A sliding plate parts the lowest coffee lid from its stack, and a pair of these, one on each side, rides on the plate and lifts the other lids clear as it moves 40 mm forward. Lids are 95 mm over the lip and 91 over the skirt; taking the plate's top as zero, the lowest lip lies on a ledge at −1.5, the next lip's underside is 1.5 to 3.5 up, the stack's tube ends at 6.5, and fixed posts begin 55 mm to each side of the lid's centre. The plate is free behind the lids to 100 mm from their centre, the drive can push 60 N on each side, parts get washed, and 600 are needed a year.

The tip has to find a gap of as little as 1.5 mm above the plate, so it is 0.5 thick. Over 20 mm it rises to 6, a slope of about 15 degrees, which lifts the stack by 2.5 to 4.5 mm and still passes 0.5 under the tube.

Across, it runs from 46 to 54 mm from the centre. The inner edge clears the skirt by 0.5 and catches 1.5 of the lip; the outer edge clears the posts by 1.

The tip starts 15 mm behind the lid's centre, 3 behind the lip at that line. After the 40 mm stroke the full height stands under the lip's middle.

Behind the wedge the bar drops to a 3 mm foot with two M3 clearance holes 24 apart, so that a worn knife can be changed.

A thin edge that rubs at every drink needs hardness as well as rust resistance, so it is 420, milled from plate, hardened to 52 HRC, tumbled and passivated.

CAD program (build123d, mm):

```python
"""Lid knife. x = 0 is its own middle, 50 to the side of the lids' centre; y runs back from that centre, and z = 0 is the plate's top."""

from build123d import *

CUT = Mode.SUBTRACT


def grid(xs, ys):
    return [(x, y) for x in xs for y in ys]


CLEARANCE = {3: 3.4, 4: 4.5, 5: 5.5, 12: 13}
SLIDE_ENDS = (-60, 100)
KNIFE, KNIFE_W, KNIFE_TIP, KNIFE_FOOT, KNIFE_WEDGE, KNIFE_HEEL, KNIFE_HOLES = 6, 8, 0.5, 3, (15, 35), 54, (68, 92)


def across(axis, start, end):
    """The sketch plane for a prism from start to end: its (u, v) are (y, z) for X, (x, z) for Y and (x, y) for Z."""
    return {"X": Plane.YZ.offset(start), "Y": Plane.XZ.offset(-end), "Z": Plane.XY.offset(start)}[axis]


def prism(axis, points, start, end, mode=Mode.ADD):
    """An outline of corners (u, v) or (u, v, radius), extruded."""
    plane = across(axis, start, end)
    with BuildSketch(plane) as outline:
        Polygon(*(p[:2] for p in points), align=None)
        for u, v, r in (p for p in points if len(p) == 3):
            fillet(outline.vertices().sort_by_distance((u, v, 0))[0], r)
    extrude(outline.sketch, end - start, dir=plane.z_dir, mode=mode)


def about(middle, size):
    return middle - size / 2, middle + size / 2


def rounds(axis, points, d, start, end, mode=Mode.ADD):
    """Round bosses or holes."""
    with BuildSketch(across(axis, start, end)) as circles:
        with Locations(*points):
            Circle(d / 2)
    extrude(circles.sketch, end - start, mode=mode)


(tip, full), tail = KNIFE_WEDGE, SLIDE_ENDS[1] - 2
with BuildPart() as knife:  # its tip enters over the lowest lid's lip, and its wedge lifts the stack off that lid
    prism("X", [(tip, 0), (tail, 0), (tail, KNIFE_FOOT), (KNIFE_HEEL + 5, KNIFE_FOOT, 4), (KNIFE_HEEL, KNIFE), (full, KNIFE), (tip, KNIFE_TIP)], *about(0, KNIFE_W))
    rounds("Z", grid((0,), KNIFE_HOLES), CLEARANCE[3], 0, KNIFE_FOOT, CUT)

result = knife.part
```
